The joints of a dummy's arms and neck must stay where a hand puts them. Design the friction element between the fixed base and the turning plate.

From the joint's axis: an axle of 12 mm passes through the middle. A fixed stop pin, 8 mm across, stands in the base at 16 mm radius and passes through into a curved slot in the turning plate. Base and plate are flat metal, 46 mm across at the joint, and 2 mm apart.

Springs press the faces together with 2.85 kN in most joints and 8.55 kN in the shoulders. The joints should hold about 13 and 40 N m, and move smoothly without a jerk at the start. They are reset by hand a few times a day, dry and indoors. Slip should happen on the plate's side only. 200 pieces a year.

Metal on metal would gall under 8.55 kN, and rubber would creep and jerk. A phenolic laminate runs dry, bears the pressure and has friction of about 0.3.

The disc is 45 mm across and 2 mm thick, just inside the 46 mm faces. Its mean friction radius is about 16 mm, so 2.85 kN holds 0.3 × 2,850 × 0.016 = 13.7 N m, and the shoulders hold three times that. Pressure at the shoulders is about 6 MPa over the full face, and up to 9 where a long slot takes a third of it.

The stop pin is already there, so it also keeps the disc from turning with the plate. It passes through an 8.4 mm hole at 16 mm radius, which leaves 2.3 mm to the rim. The bore is 12.4 mm and clears the axle, so the disc locates loosely and never carries the joint's side load.

All edges are routed from 2 mm sheet in one clamping, with dust extraction; there is no second operation. A laser would char the resin, give off harmful fumes and leave soot on the friction faces.

The part in CadQuery (millimetres):

```python
"""Pivot friction disc."""

import cadquery as cq

r = 23
journal = 12
pin = 8
pin_r = 16
DISC_T = 2

result = (
    cq.Workplane("XY")
    .circle(r - 0.5)
    .circle(journal / 2 + 0.2)
    .moveTo(pin_r, 0)
    .circle(pin / 2 + 0.2)  # the stop pin keeps it from turning
    .extrude(DISC_T)
)
```
